This is the last spur gear in a floor robot's drive. It passes torque from a small pinion to a vertical steel shaft at 67 rpm, giving a 4:1 reduction.

Datum: shaft axis, z = 0 on top of the shaft's collar.

- Shaft: 3 mm, knurled where the gear sits. Collar: 4.6 mm across, 0.8 mm thick.
- Pinion: 12 teeth, module 0.5, 20 degrees, profile shift +0.3, PA6, 15 mm away, z 0 to 3.8.
- Above the pinion, on the same axis, a wheel 16 mm across turns from z 3.8 to 7.8.
- Upper shaft bearing: face at z 8.0. Case floor: z -0.9.
- The gear also limits the shaft's end play to about 0.4 mm.
- Torque: 0.055 N m rated, 0.2 N m at stall.
- Greased, enclosed; 200,000 a year.

Four to one from 12 teeth asks for 48. A profile shift of -0.3 cancels the pinion's and keeps the 15 mm centre distance. The teeth are 3 mm wide, from z 0.3 to 3.3, which stays 0.5 mm below the wheel overhead.

At stall the tooth force is 200/12 = 17 N. The negative shift and the backlash thin the tooth to 0.91 mm at its root, which brings the form factor down to about 0.27. The root then sees 17/(3 x 0.5 x 0.27) = 42 MPa, about two thirds of acetal's 65 MPa: enough for an occasional stall, and at rated torque it is only 12 MPa. Acetal also runs well on a PA6 pinion.

The hub is 6 mm across and rises to z 7.7, 0.3 mm below the bearing. With 0.1 mm under the collar, that gives 0.4 mm of end play. Its 2.94 mm bore presses on the shaft down to the collar. A pocket in the top leaves a 1.4 mm web, close to the rim's thickness, so the injection moulding shrinks evenly. A small gate pad under the web keeps the gate mark off the hub's thrust faces.

CAD program (CadQuery, mm):

```python
"""Output gear. Pressed down to the main shaft's collar"""

import math
import cadquery as cq

WALL = 1.4
THIN = 1.2
DRAFT = 1  # degrees
RIB_DRAFT = 0.6  # degrees
PRESS = 0.06
LEAD_IN = 0.3
WELL_CEILING = 29
WELL_TOP = WELL_CEILING + WALL
SHAFT_D = 3
MODULE, BACKLASH, SHIFT = 0.5, 0.06, 0.3  # backlash of each wheel
OUTPUT_TEETH = 48
MOTOR_FLATS = 15
SPLIT = WELL_TOP + THIN + MOTOR_FLATS / 2
GEAR_Z = 33.3
GATE_PAD_R, GATE_PAD_D = 4.5, 2  # under the output gear, clear of its thrust faces


def slope(degrees):
    return math.tan(math.radians(degrees))


def polar(radius, degrees):
    return radius * math.cos(math.radians(degrees)), radius * math.sin(math.radians(degrees))


def Round(d, z0, z1, draft=RIB_DRAFT):
    """A boss or bore of diameter d at height z0, narrowing toward z1 by its draft."""
    high = abs(z1 - z0)
    cone = cq.Solid.makeCone(d / 2, d / 2 - high * slope(draft), high, cq.Vector(0, 0, z0), cq.Vector(0, 0, z1 - z0))
    return cq.Workplane(obj=cone)


def Bore(d, z0, z1):
    """A parallel hole from its mouth at z0, which has a lead-in, to z1."""
    way, r = math.copysign(1, z1 - z0), d / 2
    return (
        cq.Workplane("XZ")
        .polyline([(0, z0), (r + LEAD_IN, z0), (r, z0 + way * LEAD_IN), (r, z1), (0, z1)])
        .close()
        .revolve(360, (0, 0, 0), (0, 1, 0))
    )


def flank(module, teeth, shift):
    """Radius and half angle of a 20 degree involute tooth at its root, its base circle, half way up and its tip."""
    pitch = module * teeth / 2
    base, root, tip = pitch * math.cos(math.radians(20)), pitch - (1.25 - shift) * module, pitch + (1 + shift) * module
    involute = lambda r: math.tan(math.acos(min(base / r, 1))) - math.acos(min(base / r, 1))
    half = (module * (math.pi / 2 + 2 * shift * slope(20)) - BACKLASH) / (2 * pitch) + involute(pitch)
    start = max(base, root + 0.15 * module)
    return [(r, half - involute(r)) for r in (root, start, (start + tip) / 2, tip)]


def gear(plane, teeth, shift=0):
    """The outline of a spur gear, with a tooth on +x."""
    side = lambda k, way: [polar(r, 360 * k / teeth + way * math.degrees(a)) for r, a in flank(MODULE, teeth, shift)]
    wire = plane
    for k in range(teeth):
        rise, fall = side(k, -1), side(k, 1)[::-1]
        wire = wire.lineTo(*rise[0]) if k else wire.moveTo(*rise[0])
        wire = wire.lineTo(*rise[1]).threePointArc(rise[2], rise[3])
        wire = wire.lineTo(*fall[0]).threePointArc(fall[1], fall[2]).lineTo(*fall[3])
    return wire.close()


top = SPLIT + 1.9 - GEAR_Z
wheel = (
    gear(cq.Workplane("XY", origin=(0, 0, 0.3)), OUTPUT_TEETH, -SHIFT)
    .extrude(3)
    .cut(Round(19.6, 3.3, 0.3 + WALL, DRAFT))
    .union(Round(GATE_PAD_D, 0.3, 0).translate((GATE_PAD_R, 0, 0)))
    .union(Round(SHAFT_D + 3, 0, top))
    .cut(Bore(SHAFT_D - PRESS, 0, top))
)

result = wheel
```
